Where two lifting ropes leave the tip of a balancer's arm, coiled hoses 37.5 mm across surround them and close upward against the arm. This part gives the coils a flat seat and screens their tops from the front. The datum is the point midway between the ropes, which hang 25 mm to each side. Above lies a flat steel plate, 128 mm wide, from 25 mm ahead to 19 mm behind. Rope brakes with M12 necks and 21 mm hexagons screw up through this part and press it to the plate, so their catch load only squeezes it. A hose grommet, 30 mm across, sits 36 mm behind and must stay free. Dry halls; 60 pieces yearly.

The brakes clamp the part anyway, so it needs no screws of its own: two 12.5 mm holes, 50 mm apart, take their necks. As it is only squeezed, 1.9 mm DC01 is enough, laser-cut and folded.

The seat is 128 mm wide like the plate above. It runs from 28 mm ahead of the ropes to 19 mm behind, level with the plate above, where it ends 2 mm short of the grommet. Its rear corners are cut back. The coils reach 18.75 mm behind the ropes: if the seat ended at 15 mm, their top turns would overhang it by 3.75 mm and bear on its cut edge.

At the front a lip folds down. It hangs about 24 mm below the seat across the middle 68 mm, in front of both ropes, and tapers toward the ends. Its inner face is 11 mm clear of the coils, so they don't rub on it. The lip has two 10 mm holes, and two 18 mm wide ears turn up beside the arm.

CAD program (CadQuery, mm):

```python
"""Rope guide. Its origin lies between the ropes."""

import cadquery as cq

T2 = 1.9
ROPE_X = 25

front, rear, half, ear, ear_w, lip = -28, 19, 64, 81, 9, 22  # the coils reach 18.75 behind the ropes

plate = (
    cq.Workplane("XY")
    .polyline([(-half, front), (half, front), (half, ear_w), (40, rear), (-40, rear), (-half, ear_w)])
    .close()
    .pushPoints([(side * ROPE_X, 0) for side in (1, -1)])
    .circle(12.5 / 2)
    .extrude(T2)
)

# An ear with its upturned tip, drawn from the side
tip = (
    cq.Workplane("XZ")
    .moveTo(half, 0)
    .lineTo(ear, 0)
    .tangentArcPoint((2 * T2, 2 * T2))
    .vLine(14)
    .hLine(-T2)
    .vLine(-14)
    .tangentArcPoint((-T2, -T2))
    .lineTo(half, T2)
    .close()
    .extrude(ear_w, both=True)
    .edges("|X and >Z")
    .fillet(5)
)

# The front edge folds down into the lip
fold = (
    cq.Workplane("XZ", origin=(0, front, 0))
    .center(0, T2 / 2)
    .rect(2 * half, T2)
    .revolve(90, (0, -1.5 * T2), (1, -1.5 * T2))
)
flange = (
    cq.Workplane("XZ", origin=(0, front - T2, -T2))
    .polyline([(-half, 0), (half, 0), (half, -6), (34, -lip), (-34, -lip), (-half, -6)])
    .close()
    .pushPoints([(side * ROPE_X, -12) for side in (1, -1)])
    .circle(10 / 2)
    .extrude(T2)
)

result = plate.union(tip).union(tip.mirror("YZ")).union(fold).union(flange)
```
